The tower stands on a robot arm's turntable and holds the shoulder drive. Datum: the turning axis, z = 0 on the turntable; sizes in mm.

- Turntable: 100 diameter; M4 screws from below at (±28, ±30); 4 mm dowels at (±40, 0), 6 proud
- Shoulder axis: along +y at z = 31.3
- Drive: 42.3 square, from y = −24 to 43, inserted from −y; two 5 mm bosses reach y = 47, on opposite corners of a 31 square; two screw heads stand 1 proud of its end at y = 43, on the other corners; connector on top, 12 wide and 4 proud
- Shoulder cap: back face at y = 51.5, turns 150°, needs hard stops 3° beyond; its 32.2 mm boss reaches back to y = 42, round the drive's output; its curved slot spans radii 16.2 to 22.5 and 232°, centred 60° below +x at mid-travel
- Four 3 mm lines rise near (40, −12); three continue into that slot
- A home switch faces the cap, 20 above the shoulder axis
- A key must reach a screw on the turning axis from above; the screw's head reaches z = 9, and a 30 mm round plate under it z = 1.5
- Loads: 6.5 N·m drive torque; 12 N·m estimated at a stop
- Indoors; 50 a year

Cable ducts, a deep square pocket and a curved stop in one body suit powder printing in PA12. Only the two boss holes are reamed afterwards.

The drive slides into a 42.7 mm pocket up to a 4 mm end wall. Its bosses sit 43.8 mm apart, so 6.5 N·m puts 148 N on each, or 148 ÷ (5 × 4) = 7 MPa on the nylon. Round the motor the shell is hollow, with 2.5 mm side walls and roof. This leaves room for air and the motor's cable.

A curved finger, 76° wide, reaches into the cap's slot. It carries three ducts and is the hard stop. At 12 N·m it takes about 620 N, which is 6 MPa of shear on its net section. It stands on a wider foot that ends 0.7 mm short of the cap. Alone, the finger's three 3.6 mm ducts would leave webs of only 0.14 mm between them, too thin to print. A curved slot, 3.4 mm wide, therefore joins them there; about 100 mm² of the finger is left, and the shear stays at 6 MPa.

The foot plate holds M4 inserts from below. One dowel hole is a slot, so that shrinkage doesn't bind the dowels. A 4 mm hole in the roof admits the key.

CAD program (FreeCAD, mm):

```python
"""Tower. Here z = 0 lies 138 below the turntable's top, on which the tower stands."""

import math
import FreeCAD as App
import Part
from FreeCAD import Vector

SHOULDER_Z = 169.3
MOTOR_SIDE = 42.3
MOTOR_HOLES = 31
PLUG_WIDE = 12
PLUG_PROUD = 4
UNIT_LENGTH = 27
MOUNT_BOSS_D = 5
HUB_SHOULDER_D = 32.2
LEAD_IN = 0.3
PRINT_PLAY = 0.2
POCKET = MOTOR_SIDE + 2 * PRINT_PLAY
SHELL_FACE_Z, JOINT_GAP = 31, 4.5
MOUNT_PAD_D = 7.6
TIE_ROOM_D = 6.4
TIE_ROOM_H = 1.3
BOSS_PLAY = 0.6
HALL = (3, 4.1, 1.5)
HALL_BEND = 3
HALL_SOCKET = (3.2, 5.5, 7)
HALL_SOCKET_DROP = 3
HALL_R = 20
SHOULDER_FINGER = (22.1, 150, 38)
FINGER_TOP = 40.5
FINGER_FOOT, FINGER_FOOT_GAP = (24.8, SHOULDER_FINGER[1], 48), 0.7  # the shoulder's finger stands on a foot that ends just under the cap
PLINTH_D = 130
DOWEL_D = 4
DOWEL_LENGTH = 12
TURRET_DOWEL_SPAN = 80
DOWEL_SLOT = 1
COLUMN_D = 100
SEAM_Z = 138
TOWER_W, TOWER_TOP, TOWER_R, TOWER_EDGE_R, TOWER_FRONT_Y, SHOULDER_MOTOR_Y = 62.6, 205.6, 25, 10, -12, 16
TOWER_FLOOR = SHOULDER_Z - POCKET / 2
TOWER_WALL, TOWER_ROOM_Y, KEY_HOLE_D = 2.5, (-8, 24), 4
TOWER_SCREWS = (56, 60)
INSERT_WALL = 0.5
INSERT_LENGTH = 6
SHOULDER_CAP_D = 50
CAP_Z = SHELL_FACE_Z + JOINT_GAP
DUCT_D = 3.6
BEND_R = 9
RISER_Y = -7.2
RISER_PITCH = 3.2
CHANNEL_Z, CHANNEL_R, RAMP_Y, RAMP_ANGLE = 141.6, 46.8, 39.7, 50  # under the tower, and up to its finger
SHOULDER_LINE_R = 19.5
SHOULDER_SPREAD = 11
COIL_Z = 39


def polar(r, angle):
    return r * math.cos(math.radians(angle)), r * math.sin(math.radians(angle))


def way(corners, radius=BEND_R):
    """Straights and bends through the corners."""
    points = [Vector(*c) for c in corners]
    edges, start = [], points[0]
    for before, at, after in zip(points, points[1:], points[2:]):
        a, b = (at - before).normalize(), (after - at).normalize()
        half = a.getAngle(b) / 2
        enter, leave = at - a * (radius * math.tan(half)), at + b * (radius * math.tan(half))
        middle = at + (b - a).normalize() * (radius * (1 / math.cos(half) - 1))
        edges.append(Part.LineSegment(start, enter).toShape())
        edges.append(Part.Arc(enter, middle, leave).toShape())
        start = leave
    return [*edges, Part.LineSegment(start, points[-1]).toShape()]


def profile(corners, radius, *square):
    """A face with bends between the first and last of the corners, closed through the square ones."""
    rest = Part.makePolygon([Vector(*c) for c in (corners[-1], *square, corners[0])])
    return Part.Face(Part.Wire([*way(corners, radius), *rest.Edges]))


RISERS = [RISER_Y - n * RISER_PITCH for n in range(4)]  # tube, elbow, wrist, shoulder
SHOULDER_LINE_ANGLES = [SHOULDER_FINGER[1] + (n - 1) * SHOULDER_SPREAD for n in range(3)]


def ramp_way(angle):
    """From under the shoulder's reducer, up through the tower's finger."""
    up, x = polar(SHOULDER_LINE_R, angle)
    z = SHOULDER_Z + up
    return [(x, RAMP_Y - 5, CHANNEL_Z), (x, RAMP_Y, CHANNEL_Z), (x, RAMP_Y + (z - CHANNEL_Z) / math.tan(math.radians(RAMP_ANGLE)), z), (x, SHOULDER_MOTOR_Y + COIL_Z + 3, z)]


def round_bar(d, z0, z1, at=(0, 0)):
    return Part.makeCylinder(d / 2, z1 - z0, Vector(*at, z0))


def block(length, width, z0, z1, x=0):
    return Part.makeBox(length, width, z1 - z0, Vector(x - length / 2, -width / 2, z0))


def lug(r0, r1, middle, half_angle, z0, z1):
    """Part of a ring about z."""
    outline = [(r0, z0), (r0, z1), (r1, z1), (r1, z0), (r0, z0)]
    section = Part.makePolygon([Vector(*polar(r, middle - half_angle), z) for r, z in outline])
    return Part.Face(section).revolve(Vector(0, 0, 0), Vector(0, 0, 1), 2 * half_angle)


def duct(corners, d=DUCT_D):
    path = Part.Wire(way(corners))
    start, towards = Vector(*corners[0]), Vector(*corners[1])
    section = Part.Wire(Part.makeCircle(d / 2, start, towards - start))
    return path.makePipeShell([section], True, False)


CORNER = MOTOR_HOLES / 2
MOUNT_CORNERS, TIE_CORNERS = [(CORNER, CORNER), (-CORNER, -CORNER)], [(-CORNER, CORNER), (CORNER, -CORNER)]


def mount_pads():
    return [round_bar(MOUNT_PAD_D, UNIT_LENGTH + 1, SHELL_FACE_Z, corner) for corner in MOUNT_CORNERS]


def mount_cuts(bore):
    """The holes in a shell's end wall: one for the output, two reamed ones for the drive's bosses, two for the heads of its tie screws."""
    return [
        round_bar(bore + 2 * BOSS_PLAY, UNIT_LENGTH - 1, FINGER_TOP + 1),  # also trims the inside of the finger
        *[round_bar(MOUNT_BOSS_D, UNIT_LENGTH - 1, SHELL_FACE_Z, corner) for corner in MOUNT_CORNERS],
        *[round_bar(MOUNT_PAD_D, SHELL_FACE_Z, CAP_Z, corner) for corner in MOUNT_CORNERS],
        *[round_bar(TIE_ROOM_D, UNIT_LENGTH - 1, UNIT_LENGTH + TIE_ROOM_H, corner) for corner in TIE_CORNERS],
    ]


def hall_pocket(depth):
    """The seat of a Hall switch whose face lies at z = 0, and the groove for its legs, socket and lead."""
    return [
        block(HALL[0] + 2 * PRINT_PLAY, HALL[1] + 2 * PRINT_PLAY, -HALL[2], JOINT_GAP),
        block(HALL_SOCKET[0] + 2 * PRINT_PLAY, HALL_SOCKET[1] + 2 * PRINT_PLAY, -depth, JOINT_GAP, HALL_BEND),
    ]


SHOULDER_HALL = Vector(HALL_R, 0, SHELL_FACE_Z)


def dowel_holes(span, z):
    """A round hole and a slot, so that the print's shrinkage doesn't bind the dowels."""
    r = DOWEL_D / 2 + PRINT_PLAY
    depth = DOWEL_LENGTH / 2 + 0.3
    x0, x1 = -span / 2 - DOWEL_SLOT / 2, -span / 2 + DOWEL_SLOT / 2
    slot = Part.Wire([
        Part.LineSegment(Vector(x0, -r, z), Vector(x1, -r, z)).toShape(),
        Part.Arc(Vector(x1, -r, z), Vector(x1 + r, 0, z), Vector(x1, r, z)).toShape(),
        Part.LineSegment(Vector(x1, r, z), Vector(x0, r, z)).toShape(),
        Part.Arc(Vector(x0, r, z), Vector(x0 - r, 0, z), Vector(x0, -r, z)).toShape(),
    ])
    return [
        Part.makeCylinder(r, depth, Vector(span / 2, 0, z)),
        Part.Face(slot).extrude(Vector(0, 0, depth)),
    ]


def finger(r, middle, half_angle):
    return lug(HUB_SHOULDER_D / 2, r, middle, half_angle, SHELL_FACE_Z - 2, FINGER_TOP)


# the drive's axis points along y, and its x axis up
SHOULDER_DRIVE = App.Placement(
    Vector(0, SHOULDER_MOTOR_Y, SHOULDER_Z),
    App.Rotation(Vector(0, 0, 1), Vector(1, 0, 0), Vector(0, 1, 0), "ZXY"),
)


def on_drive(shapes):
    return [shape.transformed(SHOULDER_DRIVE.toMatrix()) for shape in shapes]


def on_column(edge):
    middle = edge.valueAt((edge.FirstParameter + edge.LastParameter) / 2)
    return math.hypot(middle.x, middle.y) > COLUMN_D / 2 - 0.01


foot = SEAM_Z - 2 * TOWER_EDGE_R
outline = profile(
    [(x, -COLUMN_D, z) for x, z in (
        (PLINTH_D / 2, TOWER_FLOOR),
        (TOWER_W / 2, TOWER_FLOOR),
        (TOWER_W / 2, TOWER_TOP),
        (-TOWER_W / 2, TOWER_TOP),
        (-TOWER_W / 2, TOWER_FLOOR),
        (-PLINTH_D / 2, TOWER_FLOOR),
    )],
    TOWER_R,
    (-PLINTH_D / 2, -COLUMN_D, foot),
    (PLINTH_D / 2, -COLUMN_D, foot),
)
column = Part.makeCylinder(COLUMN_D / 2, 2 * TOWER_TOP).rotated(Vector(0, 0, 0), Vector(0, 0, 1), -90)
tower = outline.extrude(Vector(0, 2 * COLUMN_D, 0)).common(column)
tower = tower.makeFillet(TOWER_EDGE_R, [e for e in tower.Edges if e.BoundBox.ZMin > SEAM_Z and on_column(e)])
tower = tower.cut(block(2 * COLUMN_D, 2 * COLUMN_D, 0, SEAM_Z))
tower = tower.makeChamfer(LEAD_IN, [e for e in tower.Edges if e.BoundBox.ZMax < SEAM_Z + 0.01])

# the front is scooped away down to the motor's floor
scoop_z = TOWER_FLOOR + 0.1
scoop = profile(
    [
        (-COLUMN_D, TOWER_FRONT_Y - COLUMN_D, scoop_z),
        (-COLUMN_D, TOWER_FRONT_Y, scoop_z),
        (-COLUMN_D, TOWER_FRONT_Y, scoop_z + COLUMN_D),
    ],
    TOWER_R,
    (-COLUMN_D, TOWER_FRONT_Y - COLUMN_D, scoop_z + COLUMN_D),
)
tower = tower.cut(scoop.extrude(Vector(2 * COLUMN_D, 0, 0)))

# pocket of the shoulder drive, and the notch of its connector
pocket = block(POCKET, POCKET, UNIT_LENGTH - COLUMN_D, UNIT_LENGTH)
notch = block(2 * PLUG_PROUD + PRINT_PLAY, PLUG_WIDE + 2 * PRINT_PLAY, UNIT_LENGTH - COLUMN_D, UNIT_LENGTH, POCKET / 2)
for cut in on_drive([pocket, notch]):
    tower = tower.cut(cut)

# room round the motor for air and its cable
room_x, room_top = TOWER_W / 2 - TOWER_WALL, TOWER_TOP - TOWER_WALL
room = profile(
    [(x, TOWER_ROOM_Y[0], z) for x, z in ((-room_x, SEAM_Z), (-room_x, room_top), (room_x, room_top), (room_x, SEAM_Z))],
    TOWER_R - TOWER_WALL,
)
tower = tower.cut(room.extrude(Vector(0, TOWER_ROOM_Y[1] - TOWER_ROOM_Y[0], 0)))

# a key reaches the turntable's screw through the roof while the drive is out
tower = tower.cut(round_bar(KEY_HOLE_D, SHOULDER_Z, TOWER_TOP))

# behind the cap: spot face, drive holes, Hall switch and finger
tower = tower.cut(on_drive([round_bar(SHOULDER_CAP_D - 1, SHELL_FACE_Z, CAP_Z)])[0])
finger_foot = lug(HUB_SHOULDER_D / 2, *FINGER_FOOT, UNIT_LENGTH, CAP_Z - FINGER_FOOT_GAP)
tower = tower.fuse(on_drive([*mount_pads(), finger_foot, finger(*SHOULDER_FINGER)])).removeSplitter()
hall = [shape.translated(SHOULDER_HALL) for shape in hall_pocket(HALL_SOCKET_DROP + HALL_SOCKET[2])]
for cut in on_drive([*mount_cuts(HUB_SHOULDER_D), *hall]):
    tower = tower.cut(cut)

# cable channels in the underside, and the ducts through the finger
ramps = [ramp_way(angle) for angle in SHOULDER_LINE_ANGLES]
channel_h = CHANNEL_Z + 2 - SEAM_Z
channel_w = 4 * RISER_PITCH + 2
channel = Part.makeBox(COLUMN_D, channel_w, channel_h, Vector(TOWER_WALL - TOWER_W / 2, (RISERS[0] + RISERS[-1] - channel_w) / 2, SEAM_Z))
tower = tower.cut(channel.common(Part.makeCylinder(CHANNEL_R, channel_h, Vector(0, 0, SEAM_Z))))
ramp_w = 3 * DUCT_D + 1
tower = tower.cut(Part.makeBox(ramp_w, RAMP_Y, channel_h, Vector(ramps[1][0][0] - ramp_w / 2, 0, SEAM_Z)))

# in the finger a slot joins the ducts, whose webs would be too thin to print; it is a little narrower, so that its sides cut theirs cleanly
half_slot = DUCT_D / 2 - 0.1
slot = lug(SHOULDER_LINE_R - half_slot, SHOULDER_LINE_R + half_slot, SHOULDER_FINGER[1], SHOULDER_SPREAD, CAP_Z - 2, FINGER_TOP + 1)
tower = tower.cut(on_drive([slot])[0])
for corners in ramps:
    tower = tower.cut(duct(corners))

for x in (-TOWER_SCREWS[0] / 2, TOWER_SCREWS[0] / 2):
    for y in (-TOWER_SCREWS[1] / 2, TOWER_SCREWS[1] / 2):
        tower = tower.cut(Part.makeCylinder(4 / 2 + INSERT_WALL, INSERT_LENGTH + 1.5, Vector(x, y, SEAM_Z)))
for hole in dowel_holes(TURRET_DOWEL_SPAN, SEAM_Z):
    tower = tower.cut(hole)

result = tower.removeSplitter()
Part.show(result)
```
